In a robot's forearm joint, separate bearings carry the forearm, and this part passes only the reducer's torque to it: 67 N m rated, 157 N m at peak. From the reducer's output face as datum, the output has a 64 mm register and twelve M4 threads on 57 mm; its turning input shaft, 35 mm across, stands 1 mm proud in the middle. The torque sensor begins 61 mm ahead, centres on 49 mm and is held by twelve M4 screws on 42 mm. A fixed sleeve surrounds the space between and is slid on afterwards over the sensor end. Its narrowest bore, 52 mm, begins 9 mm ahead of the output face; behind that it widens as a cone, from 66 mm to 90 mm across at 3 mm behind the face. A 15 mm cable tube runs through the middle. The forearm may tilt by 2 mrad about the middle of its bearings, 34.5 mm ahead of the output face, which must hardly load the reducer. One joint per robot, 150 a year.

Torque wants a stiff part and tilt wants a soft one, so I separate the two: a slim tube for torque, and a thin web at each end of it that bends.

The tube is 28 mm outside and 24 mm inside, which clears the cable tube by 4.5 mm all round. At 157 N m its shear is 157,000 x 14 / 27,800 = 79 MPa. The foot's web is 1.2 mm thick and carries about the same, 81 MPa, where the R2 fillet runs out. That leaves room in tempered 42CrMo4 for the bending that tilt adds. The web lies 2.8 mm ahead of the output face, clear of the input shaft.

That web alone would load the reducer too much. It takes an angle but no sideways shift, and the forearm tilts about a point 31 mm ahead of it: 2 mrad x 31 mm = 0.062 mm. In bending and shear the tube gives 0.023 mm per kN, so it would press on the reducer with up to 2.7 kN. So a second web, 0.8 mm thick, lies 3 mm behind the head, and runs from the tube out to a 49 mm rim that joins it to the head. The tube ends at this web, clear of the head, which holds it by the rim only; so it can lean between its two webs.

The second web lies 17 mm ahead of the bearings' middle and moves sideways by 2 mrad x 17 mm = 0.034 mm. Over the 48 mm between the webs the tube leans by 0.7 mrad, which leaves 1.3 mrad for the second web. Reckoned as rings clamped at both edges, the foot's web resists with 20 N m per mrad and the head's with 7.4, which makes 14 and 9.6 N m. So the reducer feels 14 N m, and a side load of (14 - 9.6) / 0.048 = 92 N in place of 2.7 kN. The tilt bends the foot's web by about 230 MPa. The head's web carries 122 MPa of shear at peak and about 320 MPa of bending. Tempered 42CrMo4 bears both.

The foot is 4 mm thick, with a 2 mm lip over the 64 mm register. The head is 49 mm across, passes the 52 mm sleeve, and is 6 mm thick for its M4 threads. Its bore is 34 mm, so that a tool can reach in and turn the groove between head and web. The groove is 46.6 mm across: that leaves the rim a wall of 1.2 mm, and the threads, which reach out to 46 mm, don't cut into it. The part is turned from bar in one piece, the waist grooved, and both hole circles drilled in a jig. The head's holes are drilled 8.5 mm deep to the point, and tapped with a bottoming tap, before the groove behind them is turned, so that no drill meets the web.

The model, in FreeCAD:

```python
"""Drive tube. Stiff to torque; the webs in its foot and behind its head bend with the forearm's tilt. The reducer's output face lies on z = 21, and z points to the sensor."""

import math
import FreeCAD as App
import Part
from FreeCAD import Vector

LEAD = 0.5  # lead-in chamfer
SLIP = 0.04  # play of a pilot
CLEAR = {3: 3.4, 4: 4.5, 5: 5.5, 6: 6.6, 8: 9, 10: 11, 12: 13.5, 16: 18}
CAP_HEAD = {3: (5.5, 2.5), 4: (7, 3), 5: (8.5, 4), 6: (10, 5), 8: (13, 6), 10: (16, 8)}  # ISO 4762: head, key


def sin(degrees):
    return math.sin(math.radians(degrees))


def cos(degrees):
    return math.cos(math.radians(degrees))


def circle_of(count, diameter, z, start=0):
    """Places on a bolt circle round z."""
    turns = [start + 360 * k / count for k in range(count)]
    return [Vector(diameter / 2 * cos(a), diameter / 2 * sin(a), z) for a in turns]


def drilled(places, d, depth):
    """Through holes upwards from their places, 0.5 longer at each end."""
    return [Part.makeCylinder(d / 2, depth + 1, p - Vector(0, 0, 0.5)) for p in places]


def turned(profile):
    """The solid of a closed profile of (radius, z) round z."""
    points = [Vector(r, 0, z) for r, z in profile]
    face = Part.Face(Part.makePolygon(points + points[:1]))
    return face.revolve(Vector(0, 0, 0), Vector(0, 0, 1), 360)


def register(window):
    """The sensor lies on the reducer by its hub only."""
    return window[0] - window[1] - 4


def circles(shape, diameter):
    return [e for e in shape.Edges if isinstance(e.Curve, Part.Circle) and math.isclose(2 * e.Curve.Radius, diameter)]


# The reducer's output: its face, bolt circle and screws
OUT_Z, OUT_PCD, OUT_SCREWS, OUT_M = 21, 57, 12, 4
S25_REGISTER = register((78, 10))  # middle diameter and width of the windows between the sensor's spokes
TAPER_WIDTH = 17  # ISO 355, 32912
SETTING_RING_T = 3
SPINDLE_SHOULDER = 34
SPINDLE_NUT_T = 5
DRIVE_TUBE_D, DRIVE_TUBE_BORE, DRIVE_TUBE_FILLET, DRIVE_TUBE_PCD = 28, 24, 2, 42
DRIVE_FOOT, DRIVE_HEAD, DRIVE_LIP, DIAPHRAGM = 4, 6, 2, 1.2  # thicknesses of its two flanges, of its pilot, and of the web in the rear one
HEAD_WEB, HEAD_GAP, HEAD_BORE = 0.8, 3, 34  # the web behind the head, the groove that parts the two, and the bore through which it is turned
HEAD_GROOVE_D, HEAD_GROOVE_FILLET = 46.6, 0.5  # wide enough for the head's threads to run out in it
RING_ZS = [SPINDLE_SHOULDER + k * (SETTING_RING_T + TAPER_WIDTH) for k in range(3)]  # of the two setting rings, and of the nut
SPINDLE_END = RING_ZS[-1] + SPINDLE_NUT_T
DRIVE_END = SPINDLE_END + 3
S25_SMALL_REGISTER = register((63, 10))


def drive_tube_profile():
    bore, head = DRIVE_TUBE_BORE / 2, S25_SMALL_REGISTER / 2
    pilot, rim, web = (S25_REGISTER + SLIP) / 2, S25_REGISTER / 2 + DRIVE_LIP, (OUT_PCD - CAP_HEAD[OUT_M][0]) / 2 - 1
    rear, top = OUT_Z - DRIVE_LIP, OUT_Z + DRIVE_FOOT
    eye, groove, back = HEAD_BORE / 2, HEAD_GROOVE_D / 2, DRIVE_END - DRIVE_HEAD
    waist, end = DRIVE_TUBE_D / 2, back - HEAD_GAP - HEAD_WEB
    return [(pilot + LEAD, rear), (rim, rear), (rim, top), (waist, top), (waist, end), (head, end),
            (head, DRIVE_END - LEAD), (head - LEAD, DRIVE_END), (eye + LEAD, DRIVE_END),
            (eye, DRIVE_END - LEAD), (eye, back), (groove, back), (groove, back - HEAD_GAP), (bore, back - HEAD_GAP),
            (bore, top - DIAPHRAGM), (web, top - DIAPHRAGM), (web, OUT_Z), (pilot, OUT_Z), (pilot, rear + LEAD)]


def drive_tube_holes():
    return (drilled(circle_of(OUT_SCREWS, OUT_PCD, OUT_Z), CLEAR[OUT_M], DRIVE_FOOT)
            + drilled(circle_of(OUT_SCREWS, DRIVE_TUBE_PCD, DRIVE_END - DRIVE_HEAD), OUT_M, DRIVE_HEAD))  # threads at their full diameter


tube = turned(drive_tube_profile())
tube = tube.makeFillet(DRIVE_TUBE_FILLET, circles(tube, DRIVE_TUBE_D))
corner = min(circles(tube, HEAD_GROOVE_D), key=lambda rim: rim.CenterOfMass.z)
tube = tube.makeFillet(HEAD_GROOVE_FILLET, [corner])  # where the web meets its rim
tube = tube.cut(drive_tube_holes())

result = tube
Part.show(result)
```
